The last gear in a robot vacuum's wheel drive sits on the wheel's axle and must turn it with 0.2 N m at 83 rpm in normal use, and with up to 0.6 N m for a short time. There are two in each robot, so 400,000 a year.

Measure heights from the outside of the gear case's floor. The axle is steel, 4.96 mm, and can be knurled under the gear. Its collar, 6.6 mm across, lies from 2.2 to 3.4 mm and sets the gear's place. A bush begins at 12.4 mm.

The driving pinion is acetal: 12 teeth, module 0.7, 20°, shift +0.3, 21.7 mm from the axle, heights 2.2 to 8.2 mm. On the same shaft above it, from 8.2 to 11.5 mm, is a gear of 14.2 mm tip radius. The case leaves a radius of 19 mm round the axle. It is greased once.

At 21.7 mm from a 12-tooth pinion of module 0.7, this gear has 50 teeth. Their shift of -0.3 balances the pinion's. PA6 suits an acetal partner, and injection moulding gives teeth and hub together.

The teeth are 4.6 mm wide, from 2.8 to 7.4 mm, all within the pinion's length and below the gear above it. At 0.6 N m they carry 0.6 / 0.0175 = 34 N, about 35 MPa with a form factor of 0.3: fine for a short peak, too much for steady running. The steady 0.2 N m gives a third of that, 12 MPa, which they can bear.

A recess leaves a 2.4 mm web and a rim of about the same thickness under the teeth, so the piece cools evenly and stays round.

The hub is 9.6 mm across, which passes the neighbouring gear with room to spare, and rises to 12 mm. That gives the 4.9 mm bore 8.6 mm of length on the axle. A shallow counterbore takes the collar, against which the gear is pressed.

On a smooth axle the bore would miss the 0.6 N m: moist PA6, with a modulus of 1 GPa, grips with about 6 MPa, which at a friction of 0.2 holds some 0.4 N m when new, and less as it creeps. So the axle's designer is asked for a straight knurl under the gear, of 0.5 mm pitch, from 5 to 11 mm and 5.15 mm across its crests, which bites into the bore. Its 31 crests stand 0.095 mm out of the axle, and so push on 31 x 0.095 x 6 = 17.7 mm² of nylon. At 0.6 N m they carry 0.6 / 0.0025 = 240 N, about 14 MPa, a third of what moist PA6 yields at. The bore's lead-in, 5.5 mm wide at its mouth, guides the gear over them.

CAD program (build123d, mm):

```python
"""Output gear."""

from math import acos, cos, pi, radians, sin, tan
from build123d import *

DRAFT = 1
SHUT_OFF = 3
LEAD_IN = 0.3
SHIFT = 0.3
BACKLASH = 0.1
WHEEL_STAGES = [(0.5, 42), (0.6, 46), (0.7, 50)]  # module, teeth of the larger gear
CASE_DEPTH = 12.4
AXLE_D = 4.96
AXLE_COLLAR = (6.6, 2.2, 3.4)
PRESS = 0.06
ADD = Mode.ADD
CUT = Mode.SUBTRACT
ARC = "arc"


def outline(*points, radius=0):
    """A closed outline; a point marked ARC is the middle of an arc between its neighbours."""
    if sum(a[0] * b[1] - a[1] * b[0] for a, b in zip(points, (*points[1:], points[0]))) < 0:
        points = points[::-1]
    edges = []
    for before, point, after in zip((points[-1], *points), points, (*points[1:], points[0])):
        if ARC in point:
            edges.append(Edge.make_three_point_arc(before, point[:2], after))
        elif ARC not in after:
            edges.append(Edge.make_line(point, after))
    with BuildSketch() as sketch:
        add(Face(Wire(edges)))
        if radius:
            fillet(sketch.vertices(), radius)
    return sketch.sketch


def rounds(d, *places):
    with BuildSketch() as sketch:
        with Locations(*(places or [(0, 0)])):
            Circle(d / 2)
    return sketch.sketch


def pad(sketch, start, end, draft=0, mode=ADD, on=Plane.XY, rim=0):
    """Extrudes a sketch from start to end along the plane's normal; the draft narrows it toward the end, and rim rounds it there."""
    with BuildPart() as prism:
        extrude(sketch, amount=abs(end - start), taper=draft)
        if rim:
            fillet(prism.edges().group_by(Axis.Z)[-1], rim)
    add(on.offset(start) * (prism.part if end > start else prism.part.mirror(Plane.XY)), mode=mode)


def lathe(*points, mode=ADD, on=Plane.XY):
    """Revolves an outline of (radius, height) about the plane's normal."""
    with BuildPart() as ring:
        revolve(Plane.XZ * outline(*points), Axis.Z)
    add(on * ring.part.rotate(Axis.Z, 90), mode=mode)


def bored(d, mouth, floor, *places, lead=LEAD_IN):
    """Holes along z, each with a lead-in at its mouth."""
    cone = lead if floor > mouth else -lead
    with Locations(*(places or [(0, 0)])):
        lathe((0, mouth), (d / 2 + lead, mouth), (d / 2, mouth + cone), (d / 2, floor), (0, floor), mode=CUT)


def teeth(module, count, shift, turn=0):
    """Involute spur teeth, 20 degrees; a tooth lies on +x unless they are turned by a part of the pitch."""
    pressure, pitch = radians(20), module * count / 2
    base, tip, root = pitch * cos(pressure), pitch + module * (0.9 + shift), pitch - module * (1.2 - shift)
    half = (pi / 2 + 2 * shift * tan(pressure) - BACKLASH) / count + tan(pressure) - pressure

    def flank(k, r, way):
        roll = acos(min(base / r, 1))
        angle = 2 * pi * (k + turn) / count + way * (half - tan(roll) + roll)
        return r * cos(angle), r * sin(angle)

    foot = max(base, root)
    middle = 0.6 * foot + 0.4 * tip
    points = []
    for k in range(count):
        rising = [flank(k, foot, -1), (*flank(k, middle, -1), ARC), flank(k, tip, -1)]
        falling = [flank(k, tip, 1), (*flank(k, middle, 1), ARC), flank(k, foot, 1)]
        points += [flank(k, root, -1), *rising, *falling, flank(k, root, 1)] if root < base else rising + falling
    return outline(*points)


with BuildPart() as gear:
    pad(teeth(*WHEEL_STAGES[2], -SHIFT, 0.5), 2.8, 7.4)
    pad(rounds(28), 7.4, 5.2, SHUT_OFF, CUT)
    pad(rounds(9.6), 2.8, 12, DRAFT)
    pad(rounds(AXLE_COLLAR[0] + 0.6), 2.8, AXLE_COLLAR[2], mode=CUT)
    bored(AXLE_D - PRESS, AXLE_COLLAR[2], CASE_DEPTH)  # the axle's knurl bites into it

result = gear.part
```
